A plasma boat's lower electrode bar is a row of blocks and plate tabs squeezed by two rods. The middle block connects it to the furnace electrode.

Datum, in mm: midway between the rods, in the centre plate's plane; x towards the electrode, y up, z left when facing that end.

- Receive an electrode made for an 8 mm bore, at y 11.5, z −8.5. It enters 20 mm deep from x 19, up to 4 mm off line.
- Fill the row between flat tabs at z ±25.45, covering x ±19, y −10 to 23.
- Slide along x over the centre plate's tab, 2.18 ± 0.01 thick, equally high, ending at x −2, and make contact.
- Pass 8 mm rods along z at x ±10.5, y 0, pulling 310 N each.
- Carry 13 kW at 600 °C in silane and ammonia plasma.
- Survive hydrofluoric acid; no metal.
- Make 1,000 yearly.

An electrode up to 4 mm off line needs a wide mouth. A 90° cone opening to 18 mm catches an 8 mm rod 9 − 4 = 5 mm off. At z −8.5 that mouth reaches 0.5 mm past the centre plate's plane, so one block spans both sides of the plate.

It is milled from graphite, which conducts and needs no metal. The ends are ground parallel, 50.9 mm apart, to fill the space between the tabs. The 38 × 33 mm section matches the tabs' contact area.

The bore is 8 mm and 25 mm deep, 5 mm more than the electrode enters. It keeps 3.3 mm of wall to the 8.4 mm rod holes and 3.4 mm to the slot.

The slot for the centre tab is 2.2 ± 0.01 mm wide, so play is 0 to 0.04 mm. It is open at top and bottom for a saw. It runs 24 mm deep, 7 mm past the tab, which makes the two jaws easier for the rod at x −10.5 to draw shut. That closing and the contact heating are still to be tested.

The model, in CadQuery:

```python
"""Lower socket block."""

import cadquery as cq

PLATE_T = 2.3
GAP = 11
PITCH = PLATE_T + GAP
BAR_W = 38
BAR_H = 33
ROD_SPAN, ROD_IN = 21, 10
BLOCK_L = 2 * GAP + PLATE_T
SOCKET_MOUTH, SOCKET_Y, SOCKET_ASIDE = 18, 11.5, 8.5
SOCKET_D, SOCKET_DEPTH, SOCKET_CONE = 8, 25, 90  # the clearance comes off the furnace's electrode rods
DOUBLE_L, SLOT_W, SLOT_DEPTH = BLOCK_L + 2 * PITCH, 2.2, 24
ROD_HOLE = 8.4


def make_contact_block(length=BLOCK_L):
    return (
        cq.Workplane("XY")
        .pushPoints([(0, BAR_H / 2 - ROD_IN)])
        .rect(BAR_W, BAR_H)
        .pushPoints([(-ROD_SPAN / 2, 0), (ROD_SPAN / 2, 0)])
        .circle(ROD_HOLE / 2)
        .extrude(length / 2, both=True)
    )


def socket_block(length, aside):
    return (
        make_contact_block(length)
        .faces(">X")
        .workplane(origin=(0, 0, 0))
        .pushPoints([(SOCKET_Y, -aside)])
        .cskHole(SOCKET_D, SOCKET_MOUTH, SOCKET_CONE, SOCKET_DEPTH)
    )


# takes the centre plate's short tab
slot = cq.Workplane("XY").box(SLOT_DEPTH, BAR_H, SLOT_W).translate(
    ((SLOT_DEPTH - BAR_W) / 2, BAR_H / 2 - ROD_IN, 0)
)

result = socket_block(DOUBLE_L, SOCKET_ASIDE).cut(slot)
```
